Each arm of a toy dinosaur swings on a round peg that passes through the side wall of the body. Something on the inside has to keep the arm from being pulled out.

Distances are from the toy's mid-plane, square to the wall:

- The ABS peg is 6.4 mm across and ends at 14.7 mm.
- The wall's inner face is at 17.3 mm and its hole is 6.6 mm wide.
- A gearbox fills the space inside 12 mm.
- The arm swings 26 degrees by its own weight, so it must stay free.
- A child may pull on the arm with 90 N.
- It is fitted by hand from inside the open body, after the arm.

Both arms take the same piece: 400,000 a year.

A snap hook on the peg would save this piece, but it would have to bend through the hole and then hold 90 N. A plain ring fixed to the peg's end is stronger and leaves the peg round.

It is moulded in ABS, like the arm, so a drop of solvent glue bonds it. The bore is 6.45 mm, which leaves 0.05 mm for the glue, and both ends have a lead-in, so it goes on either way round.

It is 2.2 mm long. Set flush with the peg's end it reaches 16.9 mm and leaves about 0.4 mm to the wall, so the arm swings freely and glue is less likely to reach the wall. Between the rounded edges the bond is some 1.5 mm long and covers 3.14 x 6.4 x 1.5 = 30 mm²; 90 N makes 3 MPa of shear. That is modest, but it depends on careful gluing and needs a pull test.

The outside is 9.8 mm, so 1.6 mm of ring overlaps the wall all round the hole.

CAD program (FreeCAD, mm):

```python
"""Arm collar. z = 0 is flush with the peg's end, 14.7 from the toy's mid-plane; z points out toward the wall."""

import FreeCAD as App
import Part
from FreeCAD import Vector

GLUE = 0.05


def rod(d, start, end):
    return Part.makeCylinder(d / 2, end - start, Vector(0, 0, start))


def lead_in(d, mouth, way):
    """The chamfer at the mouth of a hole that runs in the given way (+1 or -1)."""
    r = (d + 0.7) / 2
    return Part.makeCone(r, r - 0.5, 0.5, Vector(0, 0, mouth - way * 0.05), Vector(0, 0, way))


ARM_PEG_D, ARM_COLLAR_Y = 6.4, (14.7, 17)


def pin_bore(d, start, end):
    return [rod(d, start - 1, end + 1), lead_in(d, start, 1), lead_in(d, end, -1)]


length = ARM_COLLAR_Y[1] - ARM_COLLAR_Y[0]
collar = rod(ARM_PEG_D + 3.4, 0, length - 0.1)
for tool in pin_bore(ARM_PEG_D + GLUE, 0, length - 0.1):
    collar = collar.cut(tool)

result = collar.removeSplitter()
Part.show(result)
```
